One robot joint is closed by a V-clamp, and we need the rim on its driving side: 1,000 a year. Z = 0 is the torque sensor's output face, Z toward the forearm.

- Sensor: Ø70.85, 6 thick. Eight M3 × 10 screws come through it on Ø64, from 22.5° in 45° steps; a 3 mm dowel on the same circle, at 11.25°, stands 8.5 out of the face and reaches through you into the forearm flange. Inside radius 29 it flexes and must not be touched.
- Forearm flange: meets you at Z = 5, with a Ø55.95 spigot, 1.5 long.
- Clamp: centred on Z = 5, 7.6 wide, bore Ø69.45. Its 20° flanks suit a Ø73.2 rim whose flank starts 1.3 from the joint face. It presses with 15 kN.
- A rubber lip from the elbow runs on a face at Z = 0, near radius 41; the elbow itself ends at Z = −1 outside Ø78, and its seal leaves Ø75 free to −3.
- Cables pass through the middle.

Peaks are 36 N m of twist and about 40 N m of bending.

With 15 kN on a narrow flank, and threads only 5 mm deep, this has to be steel: 42CrMo4, turned, then drilled and tapped.

The disc is 5 mm thick. Its eight M3 threads go through, and each screw engages 4 mm. A skirt, 2 mm deep and 1.5 mm thick, centres it on the sensor. Inside radius 29.3 the face is cut back by 1 mm, so the sensor's flexing part stays free.

The rim has the clamp's 20° flank, and the neck under it is Ø68.85, so the clamp bears on the flank alone. The joint face runs from the 56 mm bore to the rim. By friction it holds 15 kN × 0.12 × 32.4 mm = 58 N m, above the 36 asked.

A 1 mm flange reaches out to radius 43 and gives the rubber lip a smooth turned track.

The model, in build123d:

```python
"""Coupling. The sensor's output face, the brief's Z = 0, lies at Z = 36 here; Z runs toward the forearm in both."""

from dataclasses import dataclass
from functools import cache
from math import copysign, cos, dist, radians, sin, tan
from build123d import *

FOREARM = 400
OFFSET = 50  # of J4's axis, across the elbow
J4_SEAM = 192
SEAM_GAP = 1
PILOT = 0.15
LEAD_IN, EDGE = 0.5, 0.3
PITCH = {2: 0.4, 2.5: 0.45, 3: 0.5, 4: 0.7, 6: 1, 8: 1}  # M8 is the fine thread
DOWEL_SLIP = 3.1


@dataclass(frozen=True)
class ThinBearing:
    """It carries the cable tube's rear end, and the output's encoder ring, in the brake hub."""
    journal: float
    bearing_d: float
    bearing_w: float = 4

    race_d = property(lambda b: (b.journal + b.bearing_d) / 2)


@dataclass(frozen=True)
class Rear:
    """Bearings, brake, encoders and drive board."""
    name: str
    journal: float
    bearing_d: float
    bearing_w: float
    race_d: float  # where the bearing's rings part
    bore: float  # of the rotor shaft
    tube_d: float
    tube_bearing: ThinBearing
    hub_d: float  # of the brake hub, inside the brake
    seal_d: float
    seal_w: float
    nose: float  # the shaft's two ends: the brake's hub sits on one; the wave generator and the output hub's seal on the other
    nose_seal_d: float
    nose_seal_w: float
    retainer_r: float
    brake_d: float
    brake_w: float
    brake_r: float
    brake_screw: float
    brake_screw_length: float
    board_d: float
    post_r: float
    post_screw: float
    post_length: float
    output_track: float  # each encoder chip stands between its ring's master track and its nonius track
    motor_track: float
    lead_r: float  # the motor's wires leave the housing here
    socket_r: float
    motor_plug_angle: float
    motor_wire: float  # diameters of its wires
    power_d: float

    bearing_seat = property(lambda r: round(1.0005 * r.journal, 3))  # k5
    ring_seat = property(lambda r: r.tube_d + 0.6)  # the bore of the output's encoder ring
    motor_ring_seat = property(lambda r: r.tube_bearing.bearing_d + 3)
    brake_gap = property(lambda r: r.post_length - READ_GAP - r.brake_w)  # from the encoders' tracks to the brake
    stud = property(lambda r: 2 * r.post_screw)
    wire_pitch = property(lambda r: r.motor_wire + 0.3)


LITTLE = Rear("small", journal=17, bearing_d=26, bearing_w=5, race_d=20.1, bore=14, tube_d=13, tube_bearing=ThinBearing(15, 21), hub_d=21.6,
              seal_d=25, seal_w=4, nose=16, nose_seal_d=22, nose_seal_w=3, retainer_r=17.5,
              brake_d=42, brake_w=13, brake_r=18.5, brake_screw=2, brake_screw_length=16, board_d=56, post_r=24.5, post_screw=2.5, post_length=25,
              output_track=11.2, motor_track=18.4, lead_r=20, socket_r=23.6, motor_plug_angle=310, motor_wire=1.3, power_d=2)


@dataclass(frozen=True)
class Size:
    """One size of joint. Z runs toward the output, from the link's shoulder that the motor housing sits on."""
    name: str
    rear: Rear
    d: float  # over the gear
    circle: float  # the screws in the gear's flange, and in the rim of the torque ring
    screw: float
    count: int
    spline_d: float
    spline_circle: float
    flex_d: float
    track_d: float  # the crossed rollers run here
    flange: float
    hat: float
    ring_w: float
    spline_w: float
    hub_w: float
    sensor_w: float
    slot_r: float
    rib_t: float  # the torque ring's ribs, and its shear webs
    web_t: float
    housing_d: float
    opening: float  # in the link's shoulder
    shoulder_w: float
    seam_seal_d: float  # the rebate for it in the link's mouth
    stator_d: float
    stator_bore: float
    stator_w: float
    gear_screw: float  # lengths
    output_screw: float
    link_screw: float
    watts: int
    rated: int  # N m at the joint, continuous; here the gear limits it
    peak: int  # the gear's repeated peak; the motor gives it at about twice its rated current
    brake: str
    brake_torque: float  # N m at the motor: through the gear it stays under the peak, and is about twice what gravity asks
    gear_grams: tuple  # flexspline, circular spline, wave generator, outer ring, inner ring
    motor_grams: int

    hat_z = property(lambda s: 2 * s.flange)
    ring_z = property(lambda s: s.hat_z + s.hat)
    ring_top = property(lambda s: s.ring_z + s.ring_w)
    spline_z = property(lambda s: s.ring_top + 1)
    hub_z = property(lambda s: s.spline_z + s.spline_w)
    sensor_z = property(lambda s: s.hub_z + s.hub_w)
    face_z = property(lambda s: s.sensor_z + s.sensor_w)
    hub_foot = property(lambda s: s.hub_z - SPIGOT + 0.2)
    nose_top = property(lambda s: s.hub_foot + s.rear.nose_seal_w)
    tube_top = property(lambda s: s.face_z - 1)
    wave_top = property(lambda s: s.hub_z - SPIGOT - 0.5)
    wave_z = property(lambda s: s.wave_top - s.spline_w + 1)
    stack_top = property(lambda s: STATOR_TOP - END_TURN)
    stack_z = property(lambda s: STATOR_TOP - s.stator_w + END_TURN)
    wall_z = property(lambda s: STATOR_TOP - s.stator_w - 1.5)
    spring_z = property(lambda s: s.wall_z - s.rear.bearing_w - SPRING)
    back_z = property(lambda s: s.spring_z - 1.5)
    brake_z = property(lambda s: s.back_z - s.rear.brake_w)
    board_z = property(lambda s: s.back_z - s.rear.post_length)
    track_z = property(lambda s: s.board_z + READ_GAP)
    tube_foot = property(lambda s: s.track_z + SLEEVE_STEP + 0.5)
    web_top = property(lambda s: s.face_z - (s.sensor_w - s.web_t) / 2)
    sensor_d = property(lambda s: s.d + 1)
    sensor_bore = property(lambda s: s.spline_circle - 9)
    rotor_seat = property(lambda s: s.rear.journal + 2.5)


SPIGOT = 1.5
STATOR_TOP = -3.5
END_TURN = 4
SPRING = 1.5
READ_GAP = 1.3
SLEEVE_STEP = 3.3
COUPLING_D, COUPLING_T, COUPLING_SKIRT, COUPLING_BORE, FOREARM_FLANGE_T, CLAMP_ROOM = 69, 5, 2, 56, 7, 9  # J4's; the forearm ends CLAMP_ROOM short of its seam
SMALL = Size("14", LITTLE, d=70, circle=64, screw=3, count=8, spline_d=50, spline_circle=44, flex_d=35.5, track_d=52,
             flange=2.5, hat=2.5, ring_w=12, spline_w=6.5, hub_w=3, sensor_w=6, slot_r=27, rib_t=0.8, web_t=0.4, housing_d=56, opening=58, shoulder_w=7, seam_seal_d=78,
             stator_d=50, stator_bore=29, stator_w=20, gear_screw=25, output_screw=20, link_screw=12, watts=100, rated=14, peak=36,
             brake="small", brake_torque=0.3, gear_grams=(45, 44, 28, 135, 100), motor_grams=170)


@dataclass(frozen=True)
class Port:
    """A machined seat in a link. Its plane lies on the shoulder, with Z pointing out through the seam."""
    size: Size
    link: str
    plane: Plane
    depth: float
    outer_r: float
    for_motor: bool
    seat_d: float
    short: float  # how far its face stands back from the seam

    land = property(lambda p: min(p.depth, 8))  # the length of the pilot
    mouth_d = property(lambda p: p.seat_d + 3 * (p.for_motor and p.depth > p.land))  # beyond the pilot, where the output turns


@dataclass(frozen=True, eq=False)
class Joint:
    """A module, the link that houses it and the link that its output is screwed to. The seam lies at sunk on the module's Z."""
    name: str
    size: Size
    housed_in: str
    drives: str
    sunk: float
    near: tuple  # the seam in the housing link: centre, way out, the module's X, and the radius over the seat's wall
    far: tuple  # the same in the other link
    coupling: float = 0  # what lies between the torque ring and that link's shoulder

    def port(self, for_motor):
        centre, out, x, r = self.near if for_motor else self.far
        below = self.sunk if for_motor else self.size.face_z + self.coupling - self.sunk
        seat_d = self.size.d if for_motor else COUPLING_D if self.coupling else self.size.sensor_d
        short = CLAMP_ROOM if self.coupling and not for_motor else 0
        return Port(self.size, self.housed_in if for_motor else self.drives, Plane(Vector(centre) - Vector(out) * below, x, out), below - SEAM_GAP / 2 - short, r, for_motor, seat_d, short)

    motor = property(lambda j: j.port(True))
    sensor = property(lambda j: j.port(False))


X = Vector(1, 0, 0)
Z = Vector(0, 0, 1)
J4 = Joint("J4", SMALL, "elbow", "forearm", 35.5, (Vector(0, OFFSET, J4_SEAM), Z, X, 47), (Z * (J4_SEAM - FOREARM), -Z, X, 44), COUPLING_T + FOREARM_FLANGE_T)


def polar(r, angle, z=0.0):
    return Vector(r * cos(radians(angle)), r * sin(radians(angle)), z)


def bolt_angles(size):
    return [360 / size.count * (k + 0.5) for k in range(size.count)]


def dowel_angle(size):
    return 90 / size.count


def chamfered(corners):
    """A section's corners (r, z); a third number breaks that corner."""
    points = []
    for before, (r, z, *size), after in zip(corners[-1:] + corners[:-1], corners, corners[1:] + corners[:1]):
        steps = [(size[0] / dist((r, z), p[:2]), p) for p in (before, after)] if size else [(0, before)]
        points += [(round(r + (p[0] - r) * t, 4), round(z + (p[1] - z) * t, 4)) for t, p in steps]
    return points


def turn(corners, at=Plane.XY, mode=Mode.ADD):
    """Revolves a section about the plane's Z."""
    with BuildSketch(Plane(at.origin, at.x_dir, -at.y_dir)) as section:
        with BuildLine():
            Polyline(chamfered(corners), close=True)
        make_face()
    revolve(section.sketch, Axis(at.origin, at.z_dir), mode=mode)


@dataclass(frozen=True)
class Bore:
    """A drilled hole. kind: plain or ream go through; tap is tapped through; blind, blind tap and blind ream end in the drill's point."""
    mouth: Vector
    way: Vector
    d: float
    depth: float
    kind: str = "plain"
    sink: float = 0  # across a countersink or counterbore
    sunk: float = 0  # the counterbore's depth

    drill_d = property(lambda h: round(h.d - PITCH[h.d], 2) if "tap" in h.kind else round(h.d - 0.1, 2) if "ream" in h.kind else h.d)
    drilled = property(lambda h: h.depth + 2 * PITCH[h.d] if h.kind == "blind tap" else h.depth + 1 if h.kind == "blind ream" else h.depth)

    def cutter(self):
        r, core, top = self.d / 2, (self.drill_d if "tap" in self.kind else self.d) / 2, self.sink / 2
        start = [(top, -1), (top, self.sunk), (r, self.sunk or top - r)] if self.sink else [(r, -0.5)]
        end = [*[(core, self.depth)] * (core < r), (core, self.drilled), (0, self.drilled + core * tan(radians(31 if self.kind == "blind" else 20)))] if "blind" in self.kind else [(0, self.depth)]
        outline = Wire.make_polygon([(a, 0, b) for a, b in [(0, start[0][1]), *start, (r, self.depth), *end]])
        return Plane(self.mouth, z_dir=self.way) * Solid.revolve(Face(outline), 360, Axis.Z)


def drill(holes):
    add([hole.cutter() for hole in holes], mode=Mode.SUBTRACT)


def circle_of(r, angles, d, z, depth, kind="plain", at=Plane.XY, **head):
    """Holes on a circle, from z against the plane's Z, or along it if the depth is negative."""
    return [Bore(at.from_local_coords(polar(r, a, z)), at.z_dir * -copysign(1, depth), d, abs(depth), kind, **head) for a in angles]


V_R = 36.6
V_TIP = 1.3
V_ANGLE = 20
NECK_R = (COUPLING_D - PILOT) / 2
SEAL_FACE_R = 43
SEAL_FACE_T = 1
CLAMP_Z = J4.size.face_z + COUPLING_T


def v_flank(r):
    """How far a flank lies from the joint's face."""
    return V_TIP + (V_R - r) * tan(radians(V_ANGLE))


def coupling_section(groove=True):
    """Its skirt centres it on the torque ring, and the seam's seal runs on the face outside that skirt."""
    s, bore = J4.size, COUPLING_BORE / 2
    relief, seat, foot, shelf = s.opening / 2 + EDGE, s.sensor_d / 2, s.face_z - COUPLING_SKIRT, s.face_z + SEAL_FACE_T
    neck = [(NECK_R, shelf), (NECK_R, CLAMP_Z - v_flank(NECK_R)), (V_R, CLAMP_Z - V_TIP)] if groove else [(V_R, shelf)]
    return [(relief, s.face_z), (seat, s.face_z), (seat, foot, EDGE), (seat + 1.5, foot, EDGE), (seat + 1.5, s.face_z), (SEAL_FACE_R, s.face_z, EDGE), (SEAL_FACE_R, shelf), *neck,
            (V_R, CLAMP_Z, 0.2), (bore, CLAMP_Z, LEAD_IN), (bore, shelf), (relief, shelf)]


def coupling_holes():
    s = J4.size
    return circle_of(s.circle / 2, bolt_angles(s), s.screw, CLAMP_Z, COUPLING_T, "tap") + circle_of(s.circle / 2, [dowel_angle(s)], DOWEL_SLIP, CLAMP_Z, COUPLING_T)


@cache
def make_coupling():
    with BuildPart() as coupling:
        turn(coupling_section())
        drill(coupling_holes())
    return coupling.part


result = make_coupling()
```
